Twelve screws and a grease plug sit in a round recess at a robot's shoulder. They need a lid that keeps out mist and dust and comes off for service.

- Seat: a flat machined rim, 194 mm outside, round an opening of about 168 mm.
- Threads: six M5, equally spaced on a 180 mm circle, 10 mm deep.
- The screw heads inside stay more than 30 mm below the rim.
- Load: only a knock or a leaning hand.
- A cable loop passes outside, so there may be no sharp edges.
- 1,000 a year.

Nothing inside comes near the rim, so the lid can be flat and needs no forming. I cut a 194 mm disc from 2 mm DC01 sheet, flush with the rim it sits on. Six 5.5 mm holes on the 180 mm circle leave just over 4 mm of metal to the edge.

The screws stand 90 mm apart, and between them mist would creep in if bare sheet lay on the rim. So a thin bead of liquid gasket goes round the rim before the lid is fitted. It runs inside the screws, where 3 mm of rim is left between their holes and the opening. At service a scraper frees the lid and cleans both faces for a fresh bead.

The opening is 168 mm wide, and 2 mm of steel over that span is stiff enough for a leaning hand. A pressed dish would be stiffer, but it would need a tool for strength that isn't used. The laser cuts outline and holes in one go. Tumbling then rounds the edges for the cables and for whoever takes the lid off, and paint keeps rust away.

CAD program (CadQuery, mm):

```python
"""Hub cover."""

import cadquery as cq

SHEET = 2
CLEAR = {3: 3.4, 4: 4.5, 5: 5.5, 6: 6.6, 8: 9, 10: 11, 12: 13.5, 16: 18}

HUB_COVER_DIAMETER = 194
HUB_COVER_BOLT_CIRCLE, HUB_COVER_BOLT_COUNT, HUB_COVER_BOLT_D = 180, 6, 5  # a bead of liquid gasket goes round inside them; it isn't drawn

result = (
    cq.Workplane("XY")
    .circle(HUB_COVER_DIAMETER / 2)
    .extrude(SHEET)
    .faces(">Z")
    .workplane()
    .polarArray(HUB_COVER_BOLT_CIRCLE / 2, 0, 360, HUB_COVER_BOLT_COUNT)
    .hole(CLEAR[HUB_COVER_BOLT_D])
)
```
